The copper bars of a four-pole induction rotor must be joined electrically at both ends of its iron core. One ring does this at each end.

- Bars: 26, each 5.5 mm across, evenly spaced on an 81 mm circle. They stand 12 mm out of the core's face.
- The core is 89.2 mm across. The finished rotor is pushed lengthwise through a stator bore of 90 mm.
- The shaft inside the ring is up to 64 mm across and mustn't be touched.
- Speed up to 14,000 rpm.
- The ring should run no hotter than the bars.
- Two per motor, 600 a year.

I braze the bars into this ring, so current, brazing heat and speed meet in it. I turn and drill it from CuCr1Zr, which conducts well and stays stronger than pure copper after brazing.

It is 89 mm outside, just under the core, so it passes the stator with it. The 66 mm bore clears the shaft by at least 1 mm all round. Its 12 mm length takes the full standing end of each bar.

With four poles, the ring carries 1/(2 sin 13.8°) = 2.1 times a bar's current. Its section is 11.5 × 12 = 138 mm² against 24 mm² for a bar, 5.8 times as much, so it stays the cooler of the two.

The rim runs at 65 m/s, which gives about 8,900 × 65² = 38 MPa. Where a hole leaves 5.9 of the 11.5 mm, that would be 74 MPa if the brazed bar carried nothing.

The 26 through holes are 5.6 mm, and their gap of 0.05 mm all round draws in the braze.

The model, in CadQuery:

```python
"""End ring."""

import cadquery as cq

BARS = 26
BAR_D = 5.5
BAR_R = 40.5
END_RING_L = 12

outer, inner, edge = 44.5, 33, 0.3

result = (
    cq.Workplane("XY")
    .circle(outer)
    .circle(inner)
    .extrude(END_RING_L)
    .edges("%CIRCLE")
    .chamfer(edge)
    .faces(">Z")
    .workplane(origin=(0, 0, 0))
    .polarArray(BAR_R, 0, 360, BARS)
    .hole(BAR_D + 0.1)
)
```
